- Keeps an incubator's shelf from tipping when it is drawn out by 120 mm. One stands on each side rail, 6,000 a year.
- Datum: the top of the rail, 8 mm round, and the shelf's middle from front to back.
- The rail slides on ribs in the chamber's wall. Directly over its centre line, the ribs above are 40.3 mm higher. Their undersides slope at 45 degrees, down toward the wall.
- These undersides are straight for 58 mm at a time, with 58 mm gaps.
- A cross rod meets the rail 38.7 mm behind the middle and rises 26 mm. The shelf's rear upright begins 112 mm behind the middle.
- Worst case: 15 kg on the front edge, 142 mm ahead of the rib it tips on. The rib above holds it 58 mm behind that point: 147 x 142 / 58 / 2 = 180 N down on each guard. With the shelf out by only 100 mm, it is 147 x 122 / 58 / 2 = 155 N, but nearer the middle of the guard.
- Autoclaved at 121 °C.

A tipping shelf lifts at the back, so something there must meet the ribs above. The guard is a staple of 6 mm stainless 304 wire, bent, welded to the rail and polished. It needs no coating that an autoclave could attack.

It stands 36.5 mm above the rail. That leaves 1.8 mm, square to the slope, for free sliding. The shelf tilts under 3 degrees before it is held.

The legs are 8 and 100 mm behind the shelf's middle, so the staple straddles the cross rod and clears the rear upright by 9 mm. Between its bends it is straight for 74 mm, longer than the 58 mm gaps, so it reaches one rib before it leaves the other. The 9 mm bends lead it under.

The 45 degree slope pushes the guard sideways as hard as down. The top bends most with the shelf out by 100 mm. About 55 mm from one leg, it then sees 1.41 x 155 x 55 x 37 / 92 / 21.2 = 228 MPa. With the shelf out by 120 mm, the rib's end presses 76 mm from the front leg, so the rear leg takes 180 x 76 / 92 = 149 N sideways, 33.5 mm above its weld: 149 x 33.5 / 21.2 = 235 MPa. Both are about the yield of soft 304, so both cases are to be tested.

The model, in CadQuery:

```python
"""Grid guard. It runs close under the ribs above and bridges the gap between them, so the drawn grid can't tip.
z = 0 is 22 mm above the top of the rail; y runs to the back from the shelf's middle."""

import cadquery as cq

ROD = 8
GRID_DROP = 26
GUARD_D, GUARD_BEND, GUARD_Y, GUARD_TOP = 6, 9, (8, 100), 11.5
y0, y1 = GUARD_Y
foot = ROD / 2 - GRID_DROP

path = (
    cq.Workplane("YZ")
    .moveTo(y0, foot)
    .lineTo(y0, GUARD_TOP - GUARD_BEND)
    .tangentArcPoint((y0 + GUARD_BEND, GUARD_TOP), relative=False)
    .lineTo(y1 - GUARD_BEND, GUARD_TOP)
    .tangentArcPoint((y1, GUARD_TOP - GUARD_BEND), relative=False)
    .lineTo(y1, foot)
)

result = cq.Workplane("XY", origin=(0, y0, foot)).circle(GUARD_D / 2).sweep(path)
```
